A gripper's steel fingers swing in a slot in its aluminium body. This part lies between finger and slot wall, one on each side, and takes the rubbing.

- Slot: 22 mm long, 6 mm deep, 5.6 mm wide; the fingers are 4.9 mm wide
- Datum: middle of the slot's floor
- Two 2.5 mm pivot pins cross the slot at x = ±8, 3.2 mm above the floor
- A hole 1.5 mm in diameter and 1.6 mm deep in the floor, at x = 0 under the part's mid-thickness, is there to locate it
- A 4.8 mm rod head, in place before this part, slides past its middle; the part must also stop a loose cross pin, 1.5 mm in diameter and 4.8 mm long, from leaving that head. The pin's axis travels between 2.5 and 5.3 mm above the floor
- It must stand by itself before fingers and pins go in
- Greased, -20 to 70 °C, 180 cycles a minute
- 10,000 a year

The slot leaves 0.7 mm beside the finger. Two sheets of 0.3 mm use 0.6 of it and leave 0.1 mm of play. Hard 301 strip resists the rubbing, and a compound die pierces and blanks the flat outline in one stroke.

The sheet is 21.4 x 5.9 mm, so it stays 0.3 mm inside each end of the slot and 0.1 mm below its mouth. A tongue 1.35 wide and 1.3 long drops into the floor hole without reaching its bottom. Notches 0.8 mm wide on each side of the tongue keep its root radii off the hole's rim, so the straight edge stands on the floor. The tongue is loose in its round hole and could let the sheet tip inward; the rod head, 0.1 mm from the sheet's face, keeps it upright until the pins go in.

The pin holes are 2.8 mm. They clear the pins by 0.15 mm all round, so the pins trap the sheet without having to line it up. Between the two holes the sheet is unbroken, and there it closes off the cross pin's end. With the pin at its highest, 0.2 mm of it stands above the sheet, and the other 1.3 mm still holds it in.

The model, in CadQuery:

```python
"""Wear sheet, drawn flat: y is the height above the slot's floor, z runs across the slot.

Origin: mid-thickness of the sheet, 2.65 mm to the side of the middle of the slot's floor.
"""

import cadquery as cq

BODY_L = 29.5
SLOT_DEPTH = 6
PIVOT_X = 8
PIVOT_Z = BODY_L - 2.8
SLOT_Z = BODY_L - SLOT_DEPTH
SHEET_T, SHEET_L, SHEET_H, SHEET_R, SHEET_HOLE = 0.3, 21.4, 5.9, 0.6, 2.8
TONGUE_W, TONGUE_L, TONGUE_R = 1.35, 1.3, 0.5
TONGUE_RELIEF_W, TONGUE_RELIEF_H = 0.8, 0.4  # a notch on each side of its root


def sheet_corners():
    """The wear sheet's outline as (x, y), with the edge that it stands on at y = 0."""
    root, notch = TONGUE_W / 2, TONGUE_W / 2 + TONGUE_RELIEF_W
    half = [(root, -TONGUE_L), (root, TONGUE_RELIEF_H), (notch, TONGUE_RELIEF_H), (notch, 0),
            (SHEET_L / 2, 0), (SHEET_L / 2, SHEET_H)]
    return half + [(-x, y) for x, y in reversed(half)]


# the corners of the two notches, at the tongue's root
relief = cq.selectors.BoxSelector(
    (-TONGUE_W / 2 - TONGUE_RELIEF_W - 0.1, -0.1, -SHEET_T),
    (TONGUE_W / 2 + TONGUE_RELIEF_W + 0.1, TONGUE_RELIEF_H + 0.1, SHEET_T),
)

sheet = (
    cq.Workplane("XY")
    .polyline(sheet_corners()).close()
    .pushPoints([(-PIVOT_X, PIVOT_Z - SLOT_Z), (PIVOT_X, PIVOT_Z - SLOT_Z)])
    .circle(SHEET_HOLE / 2)
    .extrude(SHEET_T / 2, both=True)
    .edges("|Z").edges(relief).fillet(SHEET_T / 2)
    .edges("|Z and <Y").fillet(TONGUE_R)
    .edges("|Z and (<X or >X)").fillet(SHEET_R)
)

result = sheet
```
